We need the left half of the sheet roof over a tiller's rotor, 300 a year. Positions are (x, z) in mm: x forwards from the rotor's axis, z up from the lowest point of the blades' circle. That circle has a radius of 215 about (0, 215); keep 20 clear of it.

- The right half meets yours at the machine's middle. An 8 mm end plate closes the other end, its inner face 717 from the middle and its top edge at z 462.
- A 4 mm deflector starts under the roof at (-110, 458) and falls rearwards at 25°. Your rear wall, at x -222, must meet it.
- The front cover laps under your front edge. Its three M10 bolts pass through (234, 367), square to a 37° slope, at 88.5, 358.5 and 628.5 from the middle.
- A screen pivot at (-219, 402) has 37 mm washers and reaches 32 mm in from the end plate. The screen's 10 mm arm swings on it, beside the end plate, and runs out rearwards through your rear wall, where its top edge reaches z 422.6.

Hitch and gearbox supports are welded on top. Stones strike from below.

The roof takes stones from inside and hitch loads from above, so I use S355. At 4 mm it stays light, and it gets its stiffness from its folds and from the deflector. The rear wall comes down to z 407, where the deflector meets it, and the two close a box beam with the deck.

The sheet is laser cut and folded twice, with 6 mm inside radii. The deck's underside lies at z 458, 28 mm above the blades' circle. From x 110 the front falls at 37° for 175 mm, which passes the circle at 45 mm, widening to 69 mm at the front edge, and gives the front cover a flat lap. Three 11 mm holes take its bolts.

At the outer end the rear wall is notched over the last 55 mm, up to z 426. That clears the pivot's washers by 5.5 mm and the screen's arm by 3.4 mm, and leaves room for the pivot's nut. The half is 717 mm long and butts against the end plate and the other half, ready for welding. Powder coat follows the welding.

The part in OpenSCAD (millimetres):

```openscad
/*
Hood left.

X runs forwards from the rotor's axis; the brief's z, upwards, is Y here.
The machine's middle is at Z 0 and the end plate at Z -717.
*/

$fn = 96;

HALF = 725;
PLATE = 8;
HOOD_T = 4;
INNER = HALF - PLATE;
DECK = 462;
HOOD_REAR = -224;
HOOD_KNEE = [110, DECK - HOOD_T / 2];
HOOD_SLOPE = -37;
HOOD_FRONT = 175;
LAP = 40;  // the front slope, and how far the apron laps under it
DEFLECTOR = [-110, DECK - HOOD_T];
DEFLECTOR_ANGLE = 205;
LAP_PITCH = 270;
M10 = 11;
SCREEN_PIVOT = [-219, 402];
BEND = 6;  // inside radius

function toward(point, length, angle) = point + length * [cos(angle), sin(angle)];

function arc(centre, radius, start, end) =
    let (steps = ceil(abs(end - start) * $fn / 360))
    [for (i = [0:steps]) toward(centre, radius, start + (end - start) * i / steps)];

function reverse(points) = [for (i = [len(points) - 1:-1:0]) points[i]];

module hood_profile() {
    foot = DEFLECTOR[1] + (HOOD_REAR + HOOD_T - DEFLECTOR[0]) * tan(DEFLECTOR_ANGLE);
    front = toward(HOOD_KNEE, HOOD_FRONT, HOOD_SLOPE);

    // centres of the two bends
    outer = BEND + HOOD_T;
    rear_bend = [HOOD_REAR + outer, DECK - outer];
    knee_bend = [HOOD_KNEE[0] - (BEND + HOOD_T / 2) * tan(-HOOD_SLOPE / 2), DECK - outer];

    outside = concat(
        [[HOOD_REAR, foot]],
        arc(rear_bend, outer, 180, 90),
        arc(knee_bend, outer, 90, 90 + HOOD_SLOPE),
        [toward(front, HOOD_T / 2, HOOD_SLOPE + 90)]
    );
    inside = concat(
        [[HOOD_REAR + HOOD_T, foot]],
        arc(rear_bend, BEND, 180, 90),
        arc(knee_bend, BEND, 90, 90 + HOOD_SLOPE),
        [toward(front, HOOD_T / 2, HOOD_SLOPE - 90)]
    );
    polygon(concat(outside, reverse(inside)));
}

module lap_holes() {
    lap = toward(HOOD_KNEE, HOOD_FRONT - LAP / 2, HOOD_SLOPE);
    for (i = [-1:1])
        translate([lap[0], lap[1], -INNER / 2 + i * LAP_PITCH])
            rotate([0, 90, HOOD_SLOPE - 90])
                cylinder(d = M10, h = 20, center = true);
}

module hood_left() {  // two halves, butt welded, as the brake is 1250 long
    rear = HOOD_REAR + HOOD_T / 2;

    difference() {
        translate([0, 0, -INNER])
            linear_extrude(height = INNER)
                hood_profile();

        // room for the screen's pivot
        translate([rear, SCREEN_PIVOT[1], -INNER])
            cube([20, 48, 110], center = true);

        lap_holes();
    }
}

hood_left();
```
